Holds the hydrogen peroxide solution (up to 8 %) of a fogging robot. It must give 3.6 litres per fill.

Datum: middle of the tank's underside, x forward.

- It stands in a tray-shaped cradle, 263 × 163 mm inside, on a load cell. Two screw heads, 10.5 mm wide and 3.3 mm high, rise from the cradle at x = 0, y = ± 7.5.
- It is slid in from the front, over the cradle's edge and under a motor, which leave 139 mm between them.
- Filler pipe, 36 mm, from above at x = -88, y = -42. Its seal fits a 46 mm hole in a 4 mm wall. The pipe ends 12 mm below the tank's top and must stay above the liquid.
- Suction tube at x = -90, y = 55 and breather at x = -25, y = 25, both from above. Their grommets fit 12 mm holes in a 4 mm wall.
- A failed seal must not drain the tank.
- 150 a year.

HDPE resists peroxide. At 150 a year, rotational moulding gives a closed, seamless body from a cheap mould, and the three openings are cut afterwards.

At 260 × 160 mm the tank has 1.5 mm of play on each side in the cradle. At 122 mm high it passes under the motor with 17 mm to spare, enough for the seals' rims. Inside the 4 mm walls there are 4.3 litres. Filled with 3.9, the level lies about 15 mm below the top, just under the filler pipe's end, so the need is covered even with a little left below the suction tube.

All three openings are in the roof, so no seal lies under the liquid. The wall's 4 mm suit the grommets. Edges have a 12 mm radius, which helps the powder to flow and keeps the wall even. A conical hollow in the floor, 70 mm wide and 7 mm deep, clears the cradle's screw heads, so the tank stands flat on the scale.

The part in OpenSCAD (millimetres):

```openscad
// Tank.

$fn = 96;
eps = 0.01;

FILLER_AT = [-88, -42];
TANK = [260, 160, 122];  // 3.9 litres under 0.4 of air
TANK_X = 0;
TANK_WALL = 4;
TANK_R = 12;
TANK_HOLE = 46;
TANK_HOLLOW = [70, 7];
DIP_AT = [-90, 55];  // the dip tube enters at the top, so no hole lies under the liquid
DIP_HOLE = 12;
BREATHER_AT = [-25, 25];  // a tube from the tank's roof lets gas out, and an overfill into a drip tray below the cradle

TANK_PORTS = [DIP_AT, BREATHER_AT];
TANK_MOUTH = [FILLER_AT[0] - TANK_X, FILLER_AT[1]];

// a sphere with points at its poles, so that hulls reach their full height
module ball(r) {
    rotate_extrude()
        intersection() {
            circle(r);
            translate([0, -r]) square([r, 2 * r]);
        }
}

module tank_body(inset = 0) {
    r = TANK_R - inset;
    hollow_r = (TANK_HOLLOW[0] + inset / 2) / 2;
    difference() {
        hull()
            for (x = [-1, 1], y = [-1, 1], z = [TANK_R, TANK[2] - TANK_R])
                translate([x * (TANK[0] / 2 - TANK_R), y * (TANK[1] / 2 - TANK_R), z])
                    ball(r);
        // a hollow over the cradle's screws
        translate([0, 0, inset - eps])
            cylinder(h = TANK_HOLLOW[1] + eps, r1 = hollow_r + 2 * eps, r2 = hollow_r - 2 * TANK_HOLLOW[1]);
    }
}

module roof_hole(at, d) {
    translate([at[0], at[1], TANK[2] - 2 * TANK_WALL])
        cylinder(h = 2 * TANK_WALL + eps, d = d);
}

module tank() {
    difference() {
        tank_body();
        tank_body(TANK_WALL);
        roof_hole(TANK_MOUTH, TANK_HOLE);
        for (at = TANK_PORTS)
            roof_hole(at, DIP_HOLE);
    }
}

tank();
```
